In the large joints of a robot arm, a crossed roller bearing carries the next link, and this ring keeps the bearing's outer race seated in the turning output housing. Heights z are in mm from the seam between the links, negative toward the output. The race is 76 across outside and 68 inside, with its upper face at -13. The housing's bore of 76 ends in a flat face at -10.2. Twelve M2.5 screws come up through the housing on a circle of 82 and reach -4. Inside the ring stands the fixed gear housing, 65 across up to -10 and then widening at 45° to 79 at -3; the ring turns round it and mustn't touch. The link's bore of 100 surrounds everything. The joint tilts with up to 112 N m. 12,000 rings are needed a year.

The ring has to press on the race and on nothing else. Its spigot, 75.9 across, reaches 3 mm down to the race, while the flange stays 0.2 mm off the housing's face. All the screws' pull therefore goes into the bearing.

Under 112 N m the most loaded screw takes 4 × 112 / (12 × 0.082) = 455 N, or 134 MPa in an M2.5 thread. That suits ordinary steel screws. The ring holds their threads itself, as there is no room for nuts: 4.5 mm of flange gives 1.8 diameters of thread, enough in 6061-T6.

Inside, the bore is 68.6 and then opens at 45 degrees, parallel to the gear housing. This keeps a gap of 1 mm or more along the cone and 1.8 beside the straight part. The flange is 92 across, well inside the link's bore. It is a plain turned part with twelve tapped holes.

CAD program (build123d, mm):

```python
"""Large clamp ring."""

import math
from types import SimpleNamespace as Sizes
from build123d import *

PITCH = {2: 0.4, 2.5: 0.45, 3: 0.5, 4: 0.7, 5: 0.8, 6: 1, 8: 1.25}
UP, DOWN = (0, 0, 1), (0, 0, -1)
LEAD_IN = 0.4


def circle(count, r, z, start=0):
    return [Vector(r, 0, z).rotate(Axis.Z, start + 360 * k / count) for k in range(count)]


def holes(points, d, depth, along=DOWN, kind="drill", blind=False, pitch=None, clear=0, tip=140):
    """Holes of one size. kind: drill, ream, tap, flat (a counterbore) or scallop; clear: how far ahead of the mouth the tool cuts too."""
    pitch = (pitch or PITCH[d]) if kind == "tap" else 0
    return [Sizes(at=Vector(p), along=Vector(along).normalized(), d=d, depth=depth, kind=kind, blind=blind, pitch=pitch, clear=clear, tip=tip) for p in points]


def drill(pattern):
    """Cuts holes into the piece that is being built; a blind thread is drilled three pitches deeper."""
    for kind in dict.fromkeys((h.d, h.kind) for h in pattern):
        tools = []
        for h in (h for h in pattern if (h.d, h.kind) == kind):
            r, core, floor = h.d / 2, (h.d - h.pitch) / 2, h.depth + 3 * h.pitch
            end = [(core, h.depth), (core, floor)] * bool(h.pitch) + [(0, floor + core / math.tan(math.radians(h.tip / 2)))] if h.blind else [(0, h.depth)]
            outline = Wire.make_polygon([(u, 0, v) for u, v in [(0, -h.clear), (r, -h.clear), (r, h.depth), *end]])
            tools.append(Plane(h.at, z_dir=h.along) * Solid.revolve(Face(outline), 360, Axis.Z))
        add(tools, mode=Mode.SUBTRACT)


def eased(*corners):
    """A half section from its corners (r, z); a third figure chamfers the corner."""
    out = []
    for before, (r, z, *edge), after in zip(corners[-1:] + corners[:-1], corners, corners[1:] + corners[:1]):
        toward = [(r + (p[0] - r) * edge[0] / math.dist(p[:2], (r, z)), z + (p[1] - z) * edge[0] / math.dist(p[:2], (r, z))) for p in (before, after) if edge]
        out += [p for p in toward or [(r, z)] if not out or math.dist(p, out[-1]) > 1e-6]
    return out


def half_section(profile):
    with BuildSketch(Plane.XZ) as sketch:
        Polygon(*profile, align=None)
    return sketch.sketch


def turned(profile, pattern=()):
    with BuildPart() as piece:
        revolve(half_section(profile), Axis.Z)
        drill(pattern)
    return piece.part


LARGE = Sizes(name="Large", rim=50, groove_r=44, groove_at=17, groove_w=7, rim_w=14, key_w=12, block_screw=(4, 8),
              ratio=120, spline_r=35, spline_z=0.5, spline_w=7.5, spline_circle=31, spline_bolts=12, spline_screw=(3, 12),
              gear_top=10, hub_z=-1, cup_r=25.7, cup_z=-20, cup_floor=2.5, cup_boss=18.5, cup_circle=14.5,
              main=(30, 38, 8), main_at=17, shoulder_r=32.5, waist_r=39.5, waist_z=-3, thread_r=29, nose_z=-28, seal=(22.5, 26),
              ring_z=-10, ring_t=4.5, ring_r=46, ring_circle=41, ring_screw=(2.5, 20),
              cone_z=-65, flange_t=5, end_circle=17.5, bolt=(4, 10), gauge_r=9.5, tube=15.875 / 2, land=7.75,
              face_z=24, pilot_r=38, pilot_z=16, foot_r=44.5, foot_t=3, foot_circle=41, foot_screw=(3, 8),
              stator_r=34, rotor_r=18, stack_z=27, stack=16, winding=5, grommet=6, case_r=37, flare_r=39, case_top=54, cover_screw=(2.5, 8),
              bearing="6804", journal=10, race=11.9, seat=16, bearing_w=7, front_z=13, shaft_bore=8.5, rated=64, peak=87, speed=150)
BOLTS = 12


def main_span(d):
    return -d.main_at - d.main[2] / 2, -d.main_at + d.main[2] / 2


def clamp_ring_profile(d):
    bore, over, top = d.shoulder_r + 1.8, main_span(d)[1], d.ring_z + d.ring_t
    mouth = d.ring_circle - d.ring_screw[0] / 2 - 1.3
    return eased((bore, over), (d.main[1] - 0.05, over, 0.3), (d.main[1] - 0.05, d.ring_z), (d.ring_r, d.ring_z), (d.ring_r, top, LEAD_IN), (mouth, top), (bore, top - mouth + bore))


def clamp_ring_holes(d):
    return holes(circle(BOLTS, d.ring_circle, d.ring_z, 15), d.ring_screw[0], d.ring_t, UP, "tap")


d = LARGE

result = turned(clamp_ring_profile(d), clamp_ring_holes(d))
```
